- One sheet of a servo motor's stator core. The finished core is 90 mm long; 3,000 cores are needed a year.
- Outside: a housing bored to 160.0 mm is shrunk on and must still grip at 110 °C, where aluminium has outgrown steel by 0.17 mm on the diameter.
- Inside: a ten-pole rotor, 89.8 mm across, needs at least 1 mm of air all round. Each pole brings about 1.5 mWb, at 167 Hz.
- Twelve coils, one to a tooth, each of 75 turns of 0.95 mm wire. The winding needle needs a 3 mm way in from the bore.
- A moulded insulator sits on each end of the core. Its two pegs, 3.8 mm across, stand opposite each other, 75.5 mm from the axis and in line with teeth.
- Iron loss must stay low, since the motor cools only through its housing.

At 167 Hz, thin insulated sheet keeps eddy currents down, so I stamp 0.5 mm M400-50A on a progressive die and coat it. Half a million sheets pay for the die.

The outside is 160.2 mm, which leaves 0.03 mm of grip at 110 °C. The 92 mm bore leaves 1.1 mm to the rotor.

Teeth 14 mm wide carry 0.0015 / (0.014 × 0.09) = 1.2 T. Each tooth's flux splits two ways, so the ring behind the slots could be 7 mm at the same density; it is at least 8.6 mm. A slot has about 380 mm², of which two coil sides fill 106 mm² with copper, leaving room for insulation and the needle. The mouth is 3 mm, and the slot's corners are rounded to 1 mm.

Six 4 mm holes sit behind teeth, where they don't narrow the ring behind a slot. At 60° spacing, they let sheets be turned in the stack to even out rolling thickness.

CAD program (CadQuery, mm):

```python
"""Stator lamination."""

from math import cos, radians, sin
import cadquery as cq

SLOTS = 12
LAMINATION_T = 0.5
STATOR_D, STATOR_BORE = 160, 92
SHRINK = 0.2  # the housing is fitted at 150 C, and still grips with 0.03 at 110 C
TOOTH_W, SHOE_R, SLOT_FLOOR, SLOT_MOUTH, SLOT_CORNER = 14, 48.5, 70.5, 3, 1
PEG_R, PEG_D, PEG_HOLES = 75.5, 4, 6


def beside_tooth(r, w):
    """The point r along a tooth and w off its middle, seen from the slot beside it, which lies on +y."""
    a = radians(180 / SLOTS)
    return r * sin(a) - w * cos(a), r * cos(a) + w * sin(a)


def slot_corners(mouth):
    """A slot's corners, anticlockwise from the right lip, with the lips this far apart."""
    a, w = radians(180 / SLOTS), TOOTH_W / 2
    right = [(mouth / 2, (SHOE_R - mouth / 2 * sin(a)) / cos(a)), beside_tooth(SHOE_R, w), beside_tooth((SLOT_FLOOR - w * sin(a)) / cos(a), w)]
    return right + [(-x, y) for x, y in reversed(right)]


def slotted_ring(outside, bore):
    slot = (
        cq.Workplane("XY")
        .polyline([(SLOT_MOUTH / 2, STATOR_BORE / 2 - 1), *slot_corners(SLOT_MOUTH), (-SLOT_MOUTH / 2, STATOR_BORE / 2 - 1)])
        .close()
        .extrude(LAMINATION_T)
        .edges("|Z")
        .filter(lambda e: abs(e.Center().x) > SLOT_MOUTH)
        .fillet(SLOT_CORNER)
    )
    ring = cq.Workplane("XY").circle(outside / 2).circle(bore / 2).extrude(LAMINATION_T)
    for k in range(SLOTS):
        ring = ring.cut(slot.rotate((0, 0, 0), (0, 0, 1), (180 + 360 * k) / SLOTS))
    return ring


result = (
    slotted_ring(STATOR_D + SHRINK, STATOR_BORE)
    .copyWorkplane(cq.Workplane("XY", origin=(0, 0, LAMINATION_T)))
    .polarArray(PEG_R, 0, 360, PEG_HOLES)
    .hole(PEG_D)
)
```
